- Closes the underside of a micro servo and protects motor end and wiring from dust. Need: 6,000 a year.
- Datum: x from mid-length, y from centreline, z from the servo's bottom face; mm.
- The case above ends at z 4. It is 23 × 12, swelling to 13 wide about x 5. Its wiring bay opens downward: 10.6 wide, from x −10.8, with the two end corners cut off by 2.8 and rounded R1.6.
- Motor, Ø12 at x 5, reaches down to z 1.4; its terminals and wires, at y ±3, to z 0.7. A 0.1 insulating film goes under them.
- Lead grommet at x −10.8: inner flange 5 wide, 0.8 thick, down to z 3.2.
- Four M1.4 screws at x ±10.3, y ±4.8 enter from below. Heads are Ø2 × 0.5, seated at z 1, and must not stand proud.
- It passes through a 23.3 × 13.3 bracket opening.

The cover has to be shallow and still swallow the motor's end, so it is a milled tray in 6061-T6, black anodised.

Its floor is 0.5 thick. With the film on it, 0.1 remains under the wires. Round the motor a Ø12.1 step at z 1.3 leaves 0.1 below the can, so the screws clamp case to case and not onto the motor.

The outside follows the case, with its 13 mm swelling. Reliefs 2.3 square and 1 deep at the corners sink the screw heads by 0.5 and need no separate counterbores.

Two lips, 0.6 high, enter the wiring bay with 0.02 of play. They locate the cover and close a straight path for dust. Between them, a pocket down to z 3.1 clears the grommet's flange. Tray, step and pocket open upward, so one clamping reaches them.

CAD program (FreeCAD, mm):

```python
"""Bottom cover."""

import math

import FreeCAD as App
import Part
from FreeCAD import Vector

LENGTH = 23
WIDTH = 12
CORNER_R = 0.5
LOWER_SEAM = 4
SWELL_R, SWELL_BLEND = 6.5, 3.2  # the wall round the motor
RELIEF, RELIEF_DEPTH, RELIEF_R = 2.3, 1, 1.1
MOTOR_X = 5
SCREW_X = 10.3
SCREW_Y = 4.8
SCREW_CLEAR = 1.5
SPIGOT_H = 0.6
SPIGOT_PLAY = 0.02
POCKET_R = 1.6
LEAD_IN = 0.15
BAY_END_X = -10.8
BAY_W = 10.6
BAY_CORNER = 2.8
LIP_T = 0.65
FLOOR_Z = 0.5
MOTOR_D = 12
MOTOR_L = 13
MOTOR_FACE_Z = 14.4
GROMMET_H = 2.7
GROMMET_R = 0.8
FLANGE_W = 6.6
FLANGE_H = 4.3
MOTOR_REAR_Z = MOTOR_FACE_Z - MOTOR_L
MOTOR_STEP_D, MOTOR_STEP_Z = MOTOR_D + 0.1, MOTOR_REAR_Z - 0.1
LEAD_Z = LOWER_SEAM + GROMMET_H / 2
FLANGE_POCKET_Z = LEAD_Z - FLANGE_H / 2 - 0.1
SCREWS = [(i * SCREW_X, j * SCREW_Y) for i in (-1, 1) for j in (-1, 1)]
TOP = LOWER_SEAM + SPIGOT_H


def uprights(prism):
    """The vertical edges of a prism."""
    return [e for e in prism.Edges if e.BoundBox.ZLength > 0.1]


def rounded_box(length, width, height, radius, corner):
    box = Part.makeBox(length, width, height, corner)
    return box.makeFillet(radius, uprights(box))


def case_body():
    x, y = LENGTH / 2, WIDTH / 2
    half = math.sqrt(SWELL_R**2 - y**2)
    left, right = MOTOR_X - half, MOTOR_X + half
    right_side = Part.makePolygon([Vector(right, -y, 0), Vector(x, -y, 0), Vector(x, y, 0), Vector(right, y, 0)])
    upper_arc = Part.Arc(Vector(right, y, 0), Vector(MOTOR_X, SWELL_R, 0), Vector(left, y, 0)).toShape()
    left_side = Part.makePolygon([Vector(left, y, 0), Vector(-x, y, 0), Vector(-x, -y, 0), Vector(left, -y, 0)])
    lower_arc = Part.Arc(Vector(left, -y, 0), Vector(MOTOR_X, -SWELL_R, 0), Vector(right, -y, 0)).toShape()
    outline = Part.Wire(right_side.Edges + [upper_arc] + left_side.Edges + [lower_arc])
    body = Part.Face(outline).extrude(Vector(0, 0, LOWER_SEAM))
    body = body.makeFillet(SWELL_BLEND, [e for e in uprights(body) if abs(e.CenterOfMass.x - MOTOR_X) < SWELL_R / 2])
    return body.makeFillet(CORNER_R, [e for e in uprights(body) if abs(e.CenterOfMass.x) > x - 0.01])


def bay_corners(inset, end_x, z):
    """The wiring bay's corners; those at the lead's end are cut off to clear the case screws."""
    x, y = BAY_END_X + inset, BAY_W / 2 - inset
    cut = BAY_CORNER - inset * (1 - math.tan(math.pi / 8))
    side = [(end_x, y), (x + cut, y), (x, y - cut)]
    return [Vector(px, py, z) for px, py in side] + [Vector(px, -py, z) for px, py in reversed(side)]


def lip_body():
    corners = bay_corners(SPIGOT_PLAY, -SPIGOT_PLAY, LOWER_SEAM)
    outline = Part.makePolygon(corners + corners[:1])
    body = Part.Face(outline).extrude(Vector(0, 0, SPIGOT_H))
    body = body.makeFillet(POCKET_R, uprights(body))
    return body.makeChamfer(LEAD_IN, [e for e in body.Edges if e.BoundBox.ZMin > TOP - 0.01])


def tray():
    """The hollow of the bottom cover."""
    corners = bay_corners(LIP_T, MOTOR_X, FLOOR_Z)
    round_end = Part.Arc(corners[-1], Vector(MOTOR_X + BAY_W / 2 - LIP_T, 0, FLOOR_Z), corners[0]).toShape()
    outline = Part.Wire(Part.makePolygon(corners).Edges + [round_end])
    body = Part.Face(outline).extrude(Vector(0, 0, TOP - FLOOR_Z))
    return body.makeFillet(POCKET_R, [e for e in uprights(body) if e.CenterOfMass.x < 0])


def flange_pocket():
    """For the grommet's inner flange; it opens into the tray."""
    return rounded_box(
        BAY_CORNER + LIP_T,
        FLANGE_W,
        TOP - FLANGE_POCKET_Z,
        GROMMET_R,
        Vector(BAY_END_X, -FLANGE_W / 2, FLANGE_POCKET_Z),
    )


cover = case_body()
# Corner reliefs for the screw heads
for x in (-LENGTH / 2, LENGTH / 2):
    for y in (-WIDTH / 2, WIDTH / 2):
        corner = Vector(x - RELIEF, y - RELIEF, 0)
        cover = cover.cut(rounded_box(2 * RELIEF, 2 * RELIEF, RELIEF_DEPTH, RELIEF_R, corner))
for x, y in SCREWS:
    cover = cover.cut(Part.makeCylinder(SCREW_CLEAR / 2, LOWER_SEAM, Vector(x, y, 0)))
# Two lips that enter the wiring bay
cover = cover.fuse(lip_body()).removeSplitter()
# Tray for the wires, and pockets for the grommet's flange and the motor's end
cover = cover.cut(tray())
cover = cover.cut(flange_pocket())
cover = cover.cut(Part.makeCylinder(MOTOR_STEP_D / 2, TOP - MOTOR_STEP_Z, Vector(MOTOR_X, 0, MOTOR_STEP_Z)))

result = cover.removeSplitter()
Part.show(result)
```
